Wanted: the driven pulley that turns a robot's tool shaft by its spline nut.

- The nut's upper end face is the datum. The end is 39 mm across, with six M3 threads, 8 mm deep, on a 31 mm circle.
- A 20 mm shaft slides through the middle.
- An AT5 belt, 15 mm wide, runs from 0 to 15 mm above the datum. It comes from a 20-tooth pulley with guide rims, and the ratio is 2:1.
- At assembly the closed belt is lowered over this pulley from above.
- Screw heads stand up to 2.8 mm below the datum, round the nut. The next drive begins 26 mm above it.
- Peak torque is 13 N m, in both directions.
- It sits at the end of a fast arm, so keep it light.
- 1,500 a year.

Twice 20 teeth makes 40, which in AT5 is 62.44 mm over the tips. Toothed AT5 bar in 6061 is a stock shape, so the pulley is turned from it and drilled, with no gear cutting. It is then anodised.

It has no rims. The small pulley already guides the belt, and the closed loop has to slip over this one endwise. The teeth run from -2 to 17 mm, 2 mm beyond the belt on each side, yet 0.8 mm above the screw heads below.

A 39 mm recess, 2 mm deep, centres it on the nut. Six M3 screws hold it. At about 2.5 kN each they carry 6 × 2.5 × 0.15 × 15.5 = 35 N m by friction, against 13, so no key is needed. Their heads are sunk 11 mm, which leaves 6 mm of metal under them. The 22 mm bore clears the shaft by 1 mm all round.

The part in CadQuery (millimetres):

```python
"""Spline pulley."""

from math import asin, cos, degrees, pi, radians, sin, tan
import cadquery as cq

SEAT_DEPTH = 2  # of every pilot recess
NUT_END = 39
NUT_END_PCD = 31
BELT_PITCH = 5
UNDER_PITCH = 1.22
GAP_WIDTH, GAP_DEPTH, FLANK, TIP_STOCK = 3.7, 1.2, 25, 0.25  # takes an ISO 17396 AT5 belt
SPLINE_TEETH = 40
ROLL_BELT_W = 15
BORE = 22
EDGE = 0.4


def polar(r, angle):
    return r * cos(radians(angle)), r * sin(radians(angle))


def pulley_d(teeth):
    return round(teeth * BELT_PITCH / pi - UNDER_PITCH, 2)


def toothed(teeth):
    """The section of AT5 pulley bar, with stock on its tips."""
    r, slope = pulley_d(teeth) / 2, tan(radians(FLANK))
    tip, root = ((r + rise, degrees(asin((GAP_WIDTH / 2 + rise * slope) / (r + rise)))) for rise in (TIP_STOCK, -GAP_DEPTH))
    return [polar(radius, 360 * k / teeth + side * half) for k in range(teeth) for side, (radius, half) in ((-1, tip), (-1, root), (1, root), (1, tip))]


outer_r = pulley_d(SPLINE_TEETH) / 2
seat_r = NUT_END / 2
bore_r = BORE / 2
bottom, top = -SEAT_DEPTH, ROLL_BELT_W + 2

profile = [
    # outside
    (outer_r - EDGE, bottom),
    (outer_r, bottom + EDGE),
    (outer_r, top - EDGE),
    (outer_r - EDGE, top),
    # bore
    (bore_r + EDGE, top),
    (bore_r, top - EDGE),
    (bore_r, EDGE),
    (bore_r + EDGE, 0),
    # pilot recess
    (seat_r, 0),
    (seat_r, bottom + EDGE),
    (seat_r + EDGE, bottom),
]

bar = (
    cq.Workplane("XY", origin=(0, 0, bottom - 1))
    .polyline(toothed(SPLINE_TEETH))
    .close()
    .extrude(top - bottom + 2)
)

result = (
    cq.Workplane("XZ")
    .polyline(profile)
    .close()
    .revolve(360, (0, 0, 0), (0, 1, 0))
    .intersect(bar)
    .faces(">Z")
    .workplane(origin=(0, 0, 0))
    .polarArray(NUT_END_PCD / 2, 0, 360, 6)
    .cboreHole(3.4, 6, 11)
)
```
